A pump's tube slides through a lid so that it can stand on the floor of pails of different depth. This part keeps the tube from rising, until a thumb releases it. It is held by an M6 screw through a 12 mm spacer; positions are from the screw's axis and the spacer's outer face.

- Tube: 35 mm, upright, plated and often greasy, its axis 33 mm from that face.
- Lid collar, round the tube: 59 mm across, its top 8 mm above the screw.
- Pump head, on the tube: 54 mm across; in deep pails its underside comes down to 16 mm above the screw.
- Upward pull: about 150 N, an estimate for a lever forced against its stop.
- It must lock at a friction coefficient of 0.1, at any height, without denting the tube's thin wall.
- Release: pressing down, no tools.
- 2,000 a year.

Locking at any height without a clamp screw calls for a plate that tilts and jams on the tube. It is laser cut from 1 mm spring steel and bent, with a leg for the screw.

The hole is 35.3 mm. At a tilt of 6° its opening shrinks to 35.3 × cos 6° - 1 × sin 6° = 35.0 mm, so both edges bite. They lie 4.7 mm apart in height and 33.5 mm from the leg, which locks from a friction of 4.7 / (2 × 33.5) = 0.07. A 36 mm hole would tilt to 12° and need 0.13, too much for a greasy tube.

The bend is made 4° more open than it sits when fitted, 100° instead of 96°, so the plate springs up against the tube. Its inner radius is 4 mm, because hard strip cracks in a sharp bend.

The thumb tab turns up a further 18°, but only from 29 mm beyond the tube's axis. That is outside the head's 27 mm radius, so the two do not meet.

The leaf itself does run under the head. Locked, its top is 12.5 + 60 × tan 6° + 1 = 19.8 mm above the screw at the head's far edge. With the head down at 16 mm the leaf is held flat, and the tube rises 4 mm before it locks. The leaf cannot sit 3.8 mm lower instead: its bend, which starts 8.9 mm above the screw, would come down to 5.1 mm and foul the spacer, which reaches up to 6 mm. So the pump's designer is asked for a tube and a rod 6 mm longer, which also makes the pump 6 mm taller. In the same deep pail the head then stays 16 + 6 = 22 mm above the screw, which leaves 22 - 19.8 = 2.2 mm for tolerances. The plate is drawn for that longer tube, and only with it does it lock at every height.

The part in build123d (millimetres):

```python
"""Lock plate as fitted, its bend at 96 degrees; it is bent to 100. From its screw hole on the spacer's face, the tube toward +x."""

from math import cos, radians, tan
from build123d import *

BRACKET_CORNER = 2
LOCK_SEAT = 27
SPACER_L = 6
LOCK_T = 1
LOCK_R = 4
LOCK_SLOPE = 6
LOCK_HOLE = 35.3
LOCK_RISE = 12.5
LOCK_DROP = 7
LOCK_W, LOCK_D, LOCK_L, LOCK_SCREW_HOLE, TAB_L, TAB_KICK = 20, 50, 62, 6.4, 17, 18
SUB = Mode.SUBTRACT
LOCK_X = LOCK_SEAT + SPACER_L
LOCK_CENTRE = LOCK_X / cos(radians(LOCK_SLOPE)) + LOCK_T / 2 * tan(radians(LOCK_SLOPE))


def cross_hole(d, start, way, depth):
    with Locations(Plane(start, z_dir=way)):
        Cylinder(d / 2, depth, align=(Align.CENTER, Align.CENTER, Align.MIN), mode=SUB)


def bent(points, radius, thickness):
    """Section of sheet whose middle runs through the points; radius is the inner one."""
    with BuildSketch() as section:
        with BuildLine() as middle:
            FilletPolyline(*points, radius=radius + thickness / 2)
        trace(middle.line, thickness)
    return section.sketch


def lock_leaf(start, end):
    """The lock plate's leaf, along x from the corner of its bend."""
    with BuildSketch() as leaf:
        with Locations((start, 0)):
            Rectangle(end - start, LOCK_W, align=(Align.MIN, Align.CENTER))
        with Locations((LOCK_CENTRE, 0)):
            Circle(LOCK_D / 2)
            fillet([v for v in leaf.vertices() if abs(v.X - LOCK_CENTRE) < LOCK_D / 2], 5)
            Circle(LOCK_HOLE / 2, mode=SUB)
    return leaf.sketch


slope, h = Plane(Pos(0, 0, LOCK_RISE) * Rot(0, -LOCK_SLOPE, 0)), LOCK_T / 2
corner, kick = LOCK_RISE + h * tan(radians(45 - LOCK_SLOPE / 2)), slope.from_local_coords((LOCK_L, 0, h))
tip = kick + Vector(TAB_L, 0, 0).rotate(Axis.Y, -LOCK_SLOPE - TAB_KICK)
with BuildPart() as plate:
    with BuildSketch(Plane.XZ):
        add(bent([(-h, -LOCK_DROP), (-h, corner), (kick.X, kick.Z), (tip.X, tip.Z)], LOCK_R, LOCK_T))
    extrude(amount=LOCK_W / 2, both=True)
    ends = plate.edges().filter_by(lambda e: abs(e.length - LOCK_T) < 1e-4).group_by(Axis.Z)
    fillet(ends[0] + ends[-1], BRACKET_CORNER)
    with BuildSketch(slope):
        add(lock_leaf(LOCK_R, LOCK_L - LOCK_T))
    extrude(amount=LOCK_T)
    cross_hole(LOCK_HOLE, slope.from_local_coords((LOCK_CENTRE, 0, 0)), slope.z_dir, LOCK_T)
    cross_hole(LOCK_SCREW_HOLE, (0, 0, 0), (-1, 0, 0), LOCK_T)

result = plate.part
```
